Needed: 30,000 a year of the driving pinion for the third stage of a model-car servo. Datum: its lower end, z 0.

- It turns on a fixed, greased steel pin of 1.18 mm, between a plastic post at z -0.05 and a plastic boss at z 5.0.
- It is driven by a brass wheel, whose web lies at z 0.2 to 2.0 and can be holed to suit. The wheel's teeth hang below the pinion, at z -3.45 to -1.95. The joint carries 0.11 N m at stall.
- It drives a hardened steel wheel: 47 teeth, module 0.3, 20 degrees, shift -0.4, at z 2.4 to 4.6, axis 8.55 mm away. Ratio 4.7.
- Speed reaches 1,250 rpm.
- It goes on the pin lower end first. The driven wheel then slides down into mesh.

At 0.11 N m a 10-tooth pinion of 3 mm pitch diameter pushes with about 70 N on 2.2 mm of face. That is heavy for teeth of module 0.3, so the part is of 16MnCr5 with case-hardened teeth. A shift of +0.4 thickens them at the root, and 0.645 mm of metal remains round the 1.2 mm bore.

The bore is too small to hone after hardening. It is reamed, and kept soft while the teeth are hardened. It runs along the whole 4.9 mm, which steadies the low-hung wheel.

Over the lower 2 mm the teeth are turned down to 3.3 mm and press into the brass web as splines, at about 10 MPa. The full teeth above stop the web. Coned ends help the next wheel into mesh and keep the tooth tips off the plastic faces.

The model, in OpenSCAD:

```openscad
/* Pinion 2, modelled upside down: z = 0 is its upper end, and the end that goes on the pin first lies at the top.
The heights among the constants count from the deck of the servo's case, 5.5 mm below the fitted pinion's lower end. */

$fn = 96;
eps = 0.01;

LEAD_IN = 0.3;
BREAK = 0.1;

// Pinion 2's teeth
gear_module = 0.3;
teeth = 10;
shift = 0.4;
backlash = 0.02;
pitch_d = gear_module * teeth;
tip_d = pitch_d + 2 * gear_module * (1 + shift);
root_d = tip_d - 4.5 * gear_module;

PRESSURE_ANGLE = 20;
SHORT_BORE = 1.2;
FLANGE_T = 0.3;
END_PLAY = 0.05;
FACE_GAP = 0.4;
THRUST_CONE = 0.2;
WHEEL_1_B = 1.3;
WHEEL_2_B = 1.5;
WHEEL_3_B = 2.2;
OUTPUT_B = 3.6;
GEAR_1_Z = FLANGE_T + END_PLAY;
WHEEL_2_Z = GEAR_1_Z + WHEEL_1_B + FACE_GAP;
GEAR_3_Z = WHEEL_2_Z + WHEEL_2_B + FACE_GAP;
OUTPUT_TOP = GEAR_3_Z - END_PLAY + OUTPUT_B;  // upper face of the output gear and of wheel 2's hub
WHEEL_3_Z = OUTPUT_TOP + FACE_GAP;
TRAIN_TOP = WHEEL_3_Z + WHEEL_3_B;
BOSS_Z = TRAIN_TOP + FACE_GAP;  // underside of the bosses in the cover
WHEEL_2_WEB = 1.8;
SEAT_2_D = 3.3;
PINION_2_SEAT_L = WHEEL_2_WEB + THRUST_CONE;
PINION_2_Z = OUTPUT_TOP - PINION_2_SEAT_L;
PINION_2_TOP = BOSS_Z - 2 * END_PLAY;
PINION_2_L = PINION_2_TOP - PINION_2_Z;

function polar(radius, angle) = radius * [cos(angle), sin(angle)];

function involute(angle) = tan(angle) * 180 / PI - angle;

// Half of the angle that a tooth fills at this radius.
function flank_angle(radius) =
    let (
        roll = acos(min(1, pitch_d / 2 * cos(PRESSURE_ANGLE) / radius)),
        at_pitch = (90 + (2 * shift * tan(PRESSURE_ANGLE) - backlash / gear_module) * 180 / PI) / teeth
    )
    at_pitch + involute(PRESSURE_ANGLE) - involute(roll);

// Points of the arc from a through b to c, less than half a turn.
function arc(a, b, c, steps = 8) =
    let (
        u = b - a,
        v = c - a,
        uu = u * u,
        vv = v * v,
        centre = a + [v[1] * uu - u[1] * vv, u[0] * vv - v[0] * uu] / (2 * cross(u, v)),
        p = a - centre,
        q = c - centre,
        start = atan2(p[1], p[0]),
        sweep = atan2(cross(p, q), p * q)
    )
    [for (i = [0 : steps]) centre + polar(norm(p), start + sweep * i / steps)];

// Involute teeth, one of them on +x. top_d cuts their tips down.
module gear_sketch(top_d = tip_d) {
    root = root_d / 2;
    tip = top_d / 2;
    base = max(root, pitch_d / 2 * cos(PRESSURE_ANGLE));
    middle = (base + tip) / 2;
    pitch = 360 / teeth;
    root_angle = flank_angle(root);
    gap = pitch - 2 * root_angle;
    root_steps = 6;

    function on_flank(radius, side, k) = polar(radius, k * pitch + side * flank_angle(radius));

    polygon([
        for (k = [0 : teeth - 1]) each concat(
            [on_flank(root, -1, k)],
            arc(on_flank(base, -1, k), on_flank(middle, -1, k), on_flank(tip, -1, k)),
            arc(on_flank(tip, 1, k), on_flank(middle, 1, k), on_flank(base, 1, k)),
            [for (i = [0 : root_steps - 1]) polar(root, k * pitch + root_angle + gap * i / root_steps)]
        )
    ]);
}

// A solid about z from its (diameter, z) corners.
module round_body(profile) {
    rotate_extrude()
        polygon([for (p = profile) [p[0] / 2, p[1]]]);
}

// (diameter, z) of a pinion's outside from z = 0 up; the seat for its wheel lies at the top.
// Both ends are coned to below the root: the teeth slide into mesh, and only a plain ring takes thrust.
function pinion_profile(length, seat_d, seat_l) =
    let (end_d = root_d - BREAK)
    [
        [end_d, 0],
        [tip_d, THRUST_CONE],
        [tip_d, length - seat_l],
        [seat_d, length - seat_l],
        [seat_d, length - THRUST_CONE],
        [end_d, length]
    ];

length = PINION_2_L;
bore = SHORT_BORE;
seat_d = SEAT_2_D;
seat_l = PINION_2_SEAT_L;

difference() {
    intersection() {
        round_body(concat([[0, 0]], pinion_profile(length, seat_d, seat_l), [[0, length]]));
        translate([0, 0, -eps])
            linear_extrude(height = length + 2 * eps)
                gear_sketch(tip_d + 0.02);
    }
    // bore with its lead-in
    round_body([
        [0, -eps],
        [bore, -eps],
        [bore, length - LEAD_IN],
        [bore + 2 * (LEAD_IN + eps), length + eps],
        [0, length + eps]
    ]);
}
```
